Where a drone's outer wing panel plugs onto the inner one, an end rib closes the outer panel and holds the joint's parts in line. The origin is the leading edge, with y aft and z up from the chord line. The chord is 234.7 mm, the section 12.5% thick with 2% camber, plus 0.75 mm on each side, and the skins are 0.7 mm. A 22 mm joiner tube passes at y = 80 and an 8 mm pin at y = 150, both at z = 4.2. Between them, at y = 120, sits a 16 x 8 mm cable plug. The left panel also carries a 26 x 15 mm pressure sensor at y = 48, z = 3. A 4 g gust puts about 120 N of lift on the panel. With one rib a side, 240 are needed a year.

Alignment is the main task: joiner, pin and plug must all enter together. Laser cutting puts every hole in one sheet in one pass, so their spacing doesn't depend on assembly. I choose 3 mm birch plywood, which bonds to both the carbon tubes and the skins.

The holes are 22.1 and 8.1 mm, which leaves a thin bond line. Tube and pin lie 70 mm apart and so resist the panel's twist. Above and below the joiner about 3.5 mm of wood remains; the tube carries the bending, so this rim only has to hold the skins.

Plug and sensor get 0.3 mm of play. The sensor's window is cut in both ribs, so one flat piece serves left and right. The rib stops at 93% of the chord, where the section becomes too thin to be useful.

The part in build123d (millimetres):

```python
"""End rib of the outer wing panel, at its place in the left wing: x to the left from the aircraft's middle, y aft, z up from the ground, tilted by the wing's 2.5 degrees.
make_rib draws it flat, with the leading edge as origin."""

import math
from build123d import *

BOND, PLAY = 0.1, 0.3  # bond line and play of ground tubes; play in cut slots and printed seats
PLY, THIN_PLY = 3, 2
WING = Pos(0, -60, 343) * Rot(-2.5, 0, 0)  # incidence
CENTRE_CHORD = 300
TRAILING_SWEEP = 4.25
WING_FOIL = (0.125, 0.02)
SKIN, SKIN_SEAM = 0.7, 0.05
LAND = SKIN + SKIN_SEAM  # half the thickness of the leading and trailing edges
ROOT_X, JOINT_X, TIP_X = 125, 876, 1540
SPAR_Y, DRAG_Y, SPAR_Z = 80, 150, 4.2
ROOT_SOCKET = (28, 25, ROOT_X + BOND, 420)
INNER_SPAR, OUTER_JOINER, OUTER_SPAR = (25, 22, 325.5, JOINT_X - BOND), (22, 18, 726, 1000), (18, 16, 900, 1575)
DRAG_SPAR = (10, 8, ROOT_X + BOND, JOINT_X - BOND)
OUTER_PIN = (8, 6, 826, 926)
INNER_RIBS = [(ROOT_X + BOND, PLY), (250, THIN_PLY), (380, THIN_PLY), (655, THIN_PLY), (765, THIN_PLY), (JOINT_X - BOND - PLY, PLY)]
OUTER_RIBS = [(JOINT_X + BOND, PLY), (922, PLY), (1040, THIN_PLY), (1145, THIN_PLY), (1270, THIN_PLY), (1400, THIN_PLY), (TIP_X - PLY, PLY)]
NOSE_TUBES = [((8, 7, ROOT_X + BOND + PLY, JOINT_X - BOND - PLY), 4.75), ((6, 5, JOINT_X + BOND + PLY, 1170), 3.75), ((6, 5, 1190, TIP_X - PLY), 3.75)]
STRINGER_Y = (63, 112)
STRINGER_LAP = 4
DUCT_Y = 120  # plugs and cable way between the spars
POWER_PLUG = (36, 14, 3, 10, 8)
SMALL_PLUG = (16, 8, 0, 10, 8)
LOCK_Y = 40
TONGUE = (20, 10, -4)
AIRSPEED_SENSOR, SENSOR_AT = (26, 15, 7), (48, 3)  # in the root rib of the outer panel
HORN_X = 1212
HINGE_Z = 3.1
AILERON = dict(chord=52, nose=7, ends=(-282, 421), hinges=(-250, -12, 300), ribs=(-281, -246, -130, 150, 304, 420), droop=3.4, travel=20, slot=62)
REAR_WEB = 9


def cos(angle):
    return math.cos(math.radians(angle))


def curve(points, ends=None):
    return Edge.make_spline([Vector(p) for p in points], ends, parameters=list(range(len(points))), scale=False)


def closed(a, b):
    """The face between two curves that run the same way."""
    return Face(Wire([a, *(Edge.make_line(a @ t, b @ t) for t in (0, 1) if (a @ t - b @ t).length > 1e-6), b]))


def foil_point(foil, chord, s, side, inset=0):
    """(y, z) at the share s of the chord, on the upper (1) or lower (-1) side, so far under the outside."""
    def outside(s):
        half = 5 * foil[0] * (0.2969 * math.sqrt(s) - 0.126 * s - 0.3516 * s ** 2 + 0.2843 * s ** 3 - 0.1036 * s ** 4)
        return s * chord, chord * (4 * foil[1] * s * (1 - s) + side * half) + side * LAND

    (y, z), (y2, z2) = outside(s), outside(s + 1e-7)
    step = math.hypot(y2 - y, z2 - z)
    return (y if s == 1 else y + side * inset * (z2 - z) / step), z - side * inset * (y2 - y) / step


def foil_line(foil, chord, side, inset=0, last=1):
    return [foil_point(foil, chord, last * (1 - cos(90 * k / 14)) if k < 14 else last, side, inset) for k in range(15)]


def foil_face(foil, chord, inset=0, last=1):
    """A section in XY with its nose at the origin, cut off at the share last of its chord."""
    return closed(*(curve(foil_line(foil, chord, side, inset, last)) for side in (1, -1)))


def wing_chord(x):
    return CENTRE_CHORD - x * math.tan(math.radians(TRAILING_SWEEP))


def wing_height(x, y, side, inset=0):
    return foil_point(WING_FOIL, wing_chord(x), y / wing_chord(x), side, inset)[1]


AILERON_HINGE = Pos(HORN_X, wing_chord(HORN_X) - AILERON["chord"] / cos(TRAILING_SWEEP), HINGE_Z) * Rot(0, 0, -TRAILING_SWEEP)


def spanwise(x, y, z=0):
    """A place in a wing's or tail panel's frame, with z outboard and x along the chord."""
    return Plane((x, y, z), x_dir=(0, 1, 0), z_dir=(1, 0, 0)).location


def stringer_top(x, y):
    return min(wing_height(x, y + step, 1) for step in (-1, 1)) - SKIN - 0.06


def make_rib(x, thickness):
    """The rib whose inboard face is at x; x along the chord, y up."""
    chord = wing_chord(x + thickness)
    tubes = [(SPAR_Y, [ROOT_SOCKET, INNER_SPAR] if x < JOINT_X else [OUTER_JOINER, OUTER_SPAR]), (DRAG_Y, [DRAG_SPAR] if x < JOINT_X else [OUTER_PIN])]
    has_flap = x > HORN_X + AILERON["ends"][0]
    end = (AILERON_HINGE * Pos((x + thickness - HORN_X + 1) / cos(TRAILING_SWEEP), -REAR_WEB - PLY - 0.03)).position.Y if has_flap else 0.93 * chord
    with BuildPart() as rib:
        with BuildSketch():
            add(foil_face(WING_FOIL, chord, SKIN + 0.08, 0.93))
            with Locations((end, 0)):
                Rectangle(200, 60, align=(Align.MIN, Align.CENTER), mode=Mode.SUBTRACT)
            for y, sizes in tubes:
                for d in [tube[0] for tube in sizes if tube[2] <= x + 0.01 < tube[3]][:1]:
                    with Locations((y, SPAR_Z)):
                        Circle((d + BOND) / 2, mode=Mode.SUBTRACT)
            if x < ROOT_X + 1:
                with Locations((DUCT_Y, SPAR_Z)):
                    RectangleRounded(POWER_PLUG[0] + PLAY, POWER_PLUG[1] + PLAY, POWER_PLUG[2] + PLAY / 2, mode=Mode.SUBTRACT)
                with Locations((LOCK_Y, TONGUE[2] + TONGUE[1] / 2)):
                    Rectangle(TONGUE[0] + 3 * PLAY, TONGUE[1] + 3 * PLAY, mode=Mode.SUBTRACT)
            elif abs(x - JOINT_X) < 2 * PLY:
                with Locations((DUCT_Y, SPAR_Z)):
                    Rectangle(SMALL_PLUG[0] + PLAY, SMALL_PLUG[1] + PLAY, mode=Mode.SUBTRACT)
                if x > JOINT_X:
                    with Locations(SENSOR_AT):
                        RectangleRounded(AIRSPEED_SENSOR[0] + PLAY, AIRSPEED_SENSOR[1] + PLAY, 2.5, mode=Mode.SUBTRACT)
            else:
                with Locations((DUCT_Y - 2 if end > 150 else (SPAR_Y + 10 + end) / 2, SPAR_Z)):
                    SlotOverall(min(38, end - SPAR_Y - 20), 0.065 * chord - 2, mode=Mode.SUBTRACT)  # cable way
                with Locations((42, SPAR_Z - 1.4)):
                    SlotOverall(38, 0.075 * chord - 3.5, mode=Mode.SUBTRACT)
            for (d, _, first, last), y in NOSE_TUBES:
                if first < x + 0.5 < last:
                    with Locations((y, 0)):
                        Circle((d + BOND) / 2, mode=Mode.SUBTRACT)
                        Rectangle(10, 20, align=(Align.MAX, Align.CENTER), mode=Mode.SUBTRACT)
            if (x, thickness) in INNER_RIBS[1:-1] + OUTER_RIBS[1:-1]:
                with Locations(*[(y, stringer_top(x, y) - STRINGER_LAP) for y in STRINGER_Y[:2 if x < JOINT_X else 1]]):
                    Rectangle(THIN_PLY + PLAY, 10, align=(Align.CENTER, Align.MIN), mode=Mode.SUBTRACT)
            if chord > 255:
                with Locations((DRAG_Y + 32, SPAR_Z)):
                    SlotOverall(40, 0.075 * chord - 11, mode=Mode.SUBTRACT)
        extrude(amount=thickness / 2, both=True)
    return rib.part


def twin(place, flat="x"):
    """The same place on the right side, for a mirrored piece or one that is symmetric along its axis flat."""
    plane = Plane(place)
    origin, x, z = (Vector(-v.X, v.Y, v.Z) for v in (plane.origin, plane.x_dir, plane.z_dir))
    return Plane(origin, x_dir=-x if flat == "x" else x, z_dir=-z if flat == "z" else z).location


def pair(*places, flat="x"):
    return [*places, *(twin(place, flat) for place in places)]


def ribs(x, thickness):
    rib = make_rib(x, thickness)
    return [place * rib for place in pair(WING * spanwise(x + thickness / 2, 0), flat="z")]


result = [*ribs(*OUTER_RIBS[0])][0]
```
